Design the axle that carries one mast roller of a forklift. There are twelve on a truck, so 2,400 a year.

It is fixed to a steel plate or rail web, 15 or 20 mm thick, with a 20 mm hole. Measure from that plate's face: the web of the channel in which the roller runs is 35 away. On the 15 mm webs the back must stay flush, because another sliding part passes there.

The roller bearing has a 40 mm bore and is 26 wide; its inner ring is 57.8 across, and its outer ring turns. It is pressed on. Beyond it sits a bronze thrust plug: stem 24.9 × 9, head 48 × 2.7, on shims of 1 to 4 mm, normally 2. An M5 × 16 screw holds the plug, its head bearing 3.2 above the stem's end. The plug should end 0.3 short of the web.

Radial load: 20 kN at the roller's middle, indoors.

Everything stacks up within 35 mm. A shoulder 5 thick holds the roller off the plate, and the seat ends flush with the roller at 31. The plug's socket is 10 deep, so 2 of shims, the 9 mm stem and the 2.7 mm head end at 34.7.

The shoulder is 54 across: it backs the inner ring and stays clear of the turning outer one. It also gives the weld its edge. At the seat's root the load acts 13 mm out, 260 N m on a solid 40 mm section, which is 41 MPa. S355 carries that and welds well.

A spigot of 19.9 × 15 centres the stub in its hole. It ends flush in a 15 mm web and 5 short in a 20 mm plate.

The piece is turned from bar. Roller seat, 40 k5, and plug socket are cut in one chucking, so that they run true to each other. The M5 thread starts at the socket's floor.

The part in FreeCAD (millimetres):

```python
"""Roller stub."""

import FreeCAD as App
import Part
from FreeCAD import Vector

UP = Vector(0, 0, 1)
DOWN = Vector(0, 0, -1)
RAIL_T = 15
BEARING_SEAT = 40.01  # 40 k5
ROLLER = (40, 89.4, 26)
STUB_SHOULDER, STUB_SPIGOT = 5, 20
PLUG_D = 25
PLUG_SUNK = 10


def turned(corners):
    """Revolves a half section (radius, z) about z."""
    points = [Vector(r, 0, z) for r, z in corners]
    section = Part.Face(Part.makePolygon(points + points[:1]))
    return section.revolve(Vector(0, 0, 0), UP, 360)


def rod(d, length, at=Vector(0, 0, 0), way=UP):
    return Part.makeCylinder(d / 2, length, at, way)


STUB_END = STUB_SHOULDER + ROLLER[2]

seat, spigot = BEARING_SEAT / 2, STUB_SPIGOT / 2 - 0.05
# its spigot fills a 15 mm web, and is welded and dressed flush there, as another part slides past
stub = turned([(0, -RAIL_T), (spigot - 0.5, -RAIL_T), (spigot, 0.5 - RAIL_T), (spigot, 0), (27, 0), (27, STUB_SHOULDER), (seat, STUB_SHOULDER), (seat, STUB_END - 1), (seat - 1, STUB_END),
               (PLUG_D / 2, STUB_END), (PLUG_D / 2, STUB_END - PLUG_SUNK), (0, STUB_END - PLUG_SUNK)])
stub = stub.cut(rod(5, 14, Vector(0, 0, STUB_END - PLUG_SUNK), DOWN))  # M5

result = stub
Part.show(result)
```
